Lift-out debris basket for a pool robot, two in each, 40,000 a year. Datum: machine centre on the pool floor; x across, y toward the basket's end, z up.

It stands at z 32 on a 250 × 16 inlet centred at y 80 and must find that inlet by itself. The motor box reaches y 58.6. A roller hood bulges in: radius 54.5 about y 150, z 46. Above it, guides begin at y 127.5. Side ramps stand at x ±145.7, and inner ramps, at x ±100, reach y 61.4 at the basket's foot. A lid frame lands on the rim, along an arc with its crown at z 206 and radius 555. Inside the frame the lid's foam float hangs 7 mm into the basket and takes 0.1 litre. The opening above is 314 wide and ends at y 138.

A flap 244 long covers the inlet's upper end. It needs six 2.5 holes in a 2 mm wall, at x ±21, ±63, ±105. A 10 mm grip tube crosses at z 178, with a 3.5 screw at each end. Filter weave is 0.3 thick.

Hold 2 litres, perhaps 40 N of wet sand. The pump draws from above the motor box.

Polypropylene is tough, sheds dirt and lets the PP weave be welded on. Moulded walls are 2 mm, or up to 2.9 where the throat and the body share one, with 0.75° of draft that also eases lifting out.

The body is narrow at the bottom and steps outward over the roller hood, so most of its 2 litres lies high. The inlet runs up a throat to z 112. The first dirt then settles beside the throat, below its mouth; the rest piles up above it. The mouth slopes at 55°, too steep for debris to settle on the flap, and its flat top has the flap's peg holes.

There are 18 windows in the inner wall, facing the pump, and 12 in the outer, about 460 cm² in all. The bars between them carry the weave.

At each end of the inlet a pointed tab reaches 14 mm down and leads the basket home. The tabs stand at x ±122, where their square outer edges clear the inlet's corners, of radius 1.8, by 0.15 mm. Only 1 mm further out they foul the corners by 0.16 mm, and the basket stops about 3 mm short. A lip 3 mm wide stiffens the rim, whose top follows the lid's arc so that the frame closes on it.

CAD program (FreeCAD, mm):

```python
"""Filter basket."""

import math
import FreeCAD as App
import Part
from FreeCAD import Vector

WALL = 2.5
CLEAR = 3.9
PIVOT_Z = 171
RIM_Z = 211
CROWN_R = 560
INLET_Y, INLET_L, INLET_W, INLET_Z = 80, 250, 16, 32
BASKET_X, BASKET_T, BASKET_IN, BASKET_RIM, BASKET_LIP = 145, 2, 62, 206, 3
BASKET_BACK = [(90, INLET_Z), (90.5, 66), (95.5, 66), (127, 108)]
BASKET_LEAN, BASKET_TOP = 0.75, 210
WINDOW_COLUMNS, WINDOW_W = (26, 72, 118), 40
INNER_WINDOWS = [(48, 92), (98, 142), (148, 192)]
OUTER_WINDOWS = [(116, 147), (153, 182)]
THROAT_L, THROAT_Z, THROAT_EDGE, THROAT_SLOPE, TAB_L = 240, 112, 77.7, 55, 14
GRIP_Z = 178
FLAP_PEG_Y = 75.2
FLAP_PEG_D = 2.5
FLAP_PEGS = (-105, -63, -21, 21, 63, 105)


def lean(height, draft):
    return abs(height) * math.tan(math.radians(draft))


def prism(points, direction):
    return Part.Face(Part.makePolygon(points + points[:1])).extrude(direction)


def drafted(profile, half, start, end, draft):
    """A (y, z) profile drawn out along x, its ends leaning inwards from start to end."""
    reach = BASKET_X + 10
    narrow = half - lean(end - start, draft)
    body = prism([Vector(-reach, y, z) for y, z in profile], Vector(2 * reach, 0, 0))
    ends = prism([Vector(-half, 0, start), Vector(half, 0, start), Vector(narrow, 0, end), Vector(-narrow, 0, end)], Vector(0, 200, 0))
    return body.common(ends)


def crown(top):
    """All that lies under the arc of the lids, lowered or raised to this height."""
    return Part.makeCylinder(CROWN_R + top - RIM_Z, 520, Vector(-260, 0, RIM_Z - CROWN_R), Vector(1, 0, 0))


def basket_mouth(inset, start, end):
    """The plan of a basket's rim, raised from start to end."""
    near = BASKET_IN - lean(BASKET_RIM - INLET_Z, BASKET_LEAN) + inset
    far = BASKET_BACK[-1][0] + lean(BASKET_RIM - BASKET_BACK[-1][1], BASKET_LEAN) - inset
    half = BASKET_X + lean(BASKET_RIM - INLET_Z, BASKET_LEAN) - inset
    return Part.makeBox(2 * half, far - near, end - start, Vector(-half, near, start))


def basket_body(inset):
    (y0, z0), (y1, z1), (y2, _), (y3, z3) = BASKET_BACK
    rise, bottom = BASKET_TOP - z0, z0 + inset
    profile = [(BASKET_IN + inset, bottom), (y0 - inset, bottom), (y1 - inset, z1 + inset), (y2 - inset / 2, z1 + inset), (y3 - inset, z3 + inset * 0.4),
               (y3 - inset + lean(BASKET_TOP - z3, BASKET_LEAN), BASKET_TOP), (BASKET_IN + inset - lean(rise, BASKET_LEAN), BASKET_TOP)]
    return drafted(profile, BASKET_X - inset + lean(rise, BASKET_LEAN), BASKET_TOP, bottom, BASKET_LEAN)


def throat(inset, roof=0):
    """The duct that carries the inlet up past the dirt. Its mouth is steep, so that nothing settles on the flap."""
    half, top = INLET_W / 2 + BASKET_T - inset, THROAT_Z - roof
    run = 1 / math.tan(math.radians(THROAT_SLOPE))
    wall = INLET_Y + half - lean(THROAT_Z - INLET_Z, BASKET_LEAN)
    drop = (wall - THROAT_EDGE) / (run - lean(1, BASKET_LEAN))  # from the edge to the foot of the mouth
    profile = [(INLET_Y - half, INLET_Z), (INLET_Y + half, INLET_Z), (THROAT_EDGE + drop * run, THROAT_Z - drop),
               (THROAT_EDGE + roof * run, top), (INLET_Y - half + lean(top - INLET_Z, BASKET_LEAN), top)]
    return drafted(profile, THROAT_L / 2 + BASKET_T - inset, INLET_Z, top, BASKET_LEAN)


def basket_windows(rows, start, end):
    """With the hole for a screw of the grip."""
    tools = [Part.makeCylinder(CLEAR / 2, end - start, Vector(0, start, GRIP_Z), Vector(0, 1, 0))]
    for x in WINDOW_COLUMNS:
        for side in (-1, 1):
            for low, high in rows:
                window = Part.makeBox(WINDOW_W, end - start, high - low, Vector(side * x - WINDOW_W / 2, start, low))
                tools.append(window.makeFillet(3, [e for e in window.Edges if e.BoundBox.YLength > 1]))
    return tools


def inlet_tab():
    """Its point finds the inlet."""
    half, tip = (INLET_W - 0.4) / 2, INLET_Z - TAB_L
    run = 1 / math.tan(math.radians(55))
    height = (half - lean(TAB_L, 2) - 1) / (run - lean(1, 2))
    right = [(1, tip), (1 + height * run, tip + height), (half, INLET_Z)]
    profile = [(INLET_Y + y, z) for y, z in right] + [(INLET_Y - y, z) for y, z in reversed(right)]
    return drafted(profile, WALL / 2, INLET_Z, tip, 2)


back = BASKET_BACK[-1][0]
lip = basket_mouth(-BASKET_LIP, PIVOT_Z, BASKET_TOP).cut(crown(BASKET_RIM - BASKET_T))
tab = inlet_tab()

basket = basket_body(0).fuse(lip).removeSplitter()
basket = basket.common(crown(BASKET_RIM))
basket = basket.cut(basket_body(BASKET_T))
basket = basket.fuse(throat(0)).removeSplitter()
basket = basket.cut(throat(BASKET_T, BASKET_T))
basket = basket.cut([Part.makeCylinder(FLAP_PEG_D / 2, BASKET_T, Vector(x, FLAP_PEG_Y, THROAT_Z - BASKET_T)) for x in FLAP_PEGS])
basket = basket.cut(basket_windows(INNER_WINDOWS, BASKET_IN - 3, BASKET_IN + 3) + basket_windows(OUTER_WINDOWS, back - 3, back + 3))
basket = basket.fuse([tab.translated(Vector(side * (INLET_L / 2 - 3), 0, 0)) for side in (-1, 1)])  # clear of the inlet's round corners

result = basket.removeSplitter()
Part.show(result)
```
